A moving bridge is guided by an air bearing shoe that runs along a rail. Design the joint between the two. It must be stiff along the bridge, let the bridge yaw 2 mrad each way, and let the shoe tilt about a level axis along the rail, so that it lies flat on its film.

Heights are over the granite; widths are centred on the bridge. The shoe's flat back, 88 mm wide, stands 28 mm from the floor of a recess in the bridge's end. The recess is 96 mm wide. Its roof, at 54 mm, squares the joint's fixed end; over the middle 44 mm it rises to 55 mm, except in the last 8 mm before the floor. The foot below reaches up to 25 mm. The shoe's pads and magnets act at 31 mm.

The joint goes into the bridge first, and the shoe is fitted from outside. The worst load is a runaway carriage, 39 kg with its payload, stopped from 2 m/s in 19 mm: 39 × 2² / (2 × 0.019) = 4.1 kN on average, along the bridge. No lubricant is allowed. We build 40 a year.

Two thin necks at right angles give the two free tilts without play, friction or grease. The upright neck frees yaw. The level neck lets the shoe lie flat, and sits at 31 mm, in line with pads and magnets, so that a push along the bridge doesn't tip the shoe.

Both necks are 1.5 mm thick. The upright one, 28 mm high, is loaded harder, as the force passes 9 mm below its middle: 4100 / (28 × 1.5) + 4100 × 9 × 6 / (1.5 × 28²) = 286 MPa in a runaway. Yaw of 2 mrad adds about 130 MPa of bending, and the sum, about 420 MPa, is still well under half the yield of 17-4PH hardened to condition H900, 1170 MPa. This steel also needs no coating on the necks.

The block is milled, drilled and tapped soft, then precipitation hardened. Flanges and necks are wire-eroded after that, so hardening can't change their thickness.

The bridge flange is 84 mm wide and the shoe flange 26 mm. This leaves the four M5 screws, 28 mm either side of the middle, open to a key from outside. Four M4 threads take the shoe, and two 4 mm dowels keep it level. Both flanges are 8 mm thick.

The part in CadQuery (millimetres):

```python
"""Flexure. Stiff along the bridge. The upright neck, at the origin, frees yaw; the level one lets the shoe lie flat on its film. z = 0 is 40 mm over the granite, and the shoe is toward -x."""

import cadquery as cq

BOTH = (-1, 1)
CLEARANCE = {3: 3.4, 4: 4.5, 5: 5.5, 6: 6.6, 10: 11}
DOWEL_SLIP_D = 4.03
SHOE_LOW_H = 2
SHOE_TOP_H = 60
THRUST_H = (SHOE_LOW_H + SHOE_TOP_H) / 2  # pads, magnets and the level neck act at one height
FLEXURE_H, FLEXURE_HIGH, FLEXURE_FLANGE, FLEXURE_WIDE, FLEXURE_NARROW = 40, 28, 8, 84, 26
NECK_L, NECK_T, NECK_PITCH = 4, 1.5, 8
LEVEL_NECK_Z, NARROW_FLANGE_X = THRUST_H - FLEXURE_H, -NECK_PITCH - NECK_L / 2
FLEXURE_SCREW_Y = 28
FLEXURE_SCREW_Z = 7
SHOE_SCREW_Y = 7
SHOE_SCREW_Z = (-3, 9)
SHOE_DOWEL_Y, SHOE_DOWEL_Z, SHOE_DOWEL_OUT = 9.5, sum(SHOE_SCREW_Z) / 2, 5  # two dowels hold the shoe level on the flexure


def drill(x, points, d, depth):
    """The room of holes along x, from the plane at x, at (y, z) points."""
    return cq.Workplane("YZ", origin=(x, 0, 0)).pushPoints(points).circle(d / 2).extrude(depth)


wide_flange = cq.Workplane("XY").box(FLEXURE_FLANGE, FLEXURE_WIDE, FLEXURE_HIGH).translate(((NECK_L + FLEXURE_FLANGE) / 2, 0, 0))
narrow_length = NECK_PITCH + FLEXURE_FLANGE
narrow_block = cq.Workplane("XY").box(narrow_length, FLEXURE_NARROW, FLEXURE_HIGH).translate((-(NECK_L + narrow_length) / 2, 0, 0))

neck_x, neck_y = NECK_L / 2, (NECK_L + NECK_T) / 2
upright_neck = (
    cq.Workplane("XY")
    .moveTo(-neck_x, -neck_y)
    .threePointArc((0, -NECK_T / 2), (neck_x, -neck_y))
    .lineTo(neck_x, neck_y)
    .threePointArc((0, NECK_T / 2), (-neck_x, neck_y))
    .close()
    .extrude(FLEXURE_HIGH / 2, both=True)
)

level_neck_slots = (
    cq.Workplane("XZ")
    .pushPoints([(-NECK_PITCH, LEVEL_NECK_Z + k * (FLEXURE_HIGH + NECK_T) / 2) for k in BOTH])
    .slot2D(FLEXURE_HIGH, NECK_L, 90)
    .extrude(FLEXURE_NARROW, both=True)
)

flexure_screws = [(j * FLEXURE_SCREW_Y, k * FLEXURE_SCREW_Z) for j in BOTH for k in BOTH]
shoe_screws = [(j * SHOE_SCREW_Y, z) for j in BOTH for z in SHOE_SCREW_Z]
shoe_dowels = [(j * SHOE_DOWEL_Y, SHOE_DOWEL_Z) for j in BOTH]

result = (
    wide_flange.union(upright_neck)
    .union(narrow_block)
    .cut(level_neck_slots)
    .cut(drill(NECK_L / 2, flexure_screws, CLEARANCE[5], FLEXURE_FLANGE))
    .cut(drill(NARROW_FLANGE_X, shoe_screws, 4, -FLEXURE_FLANGE))
    .cut(drill(NARROW_FLANGE_X - FLEXURE_FLANGE, shoe_dowels, DOWEL_SLIP_D, SHOE_DOWEL_OUT + 0.5))
)
```
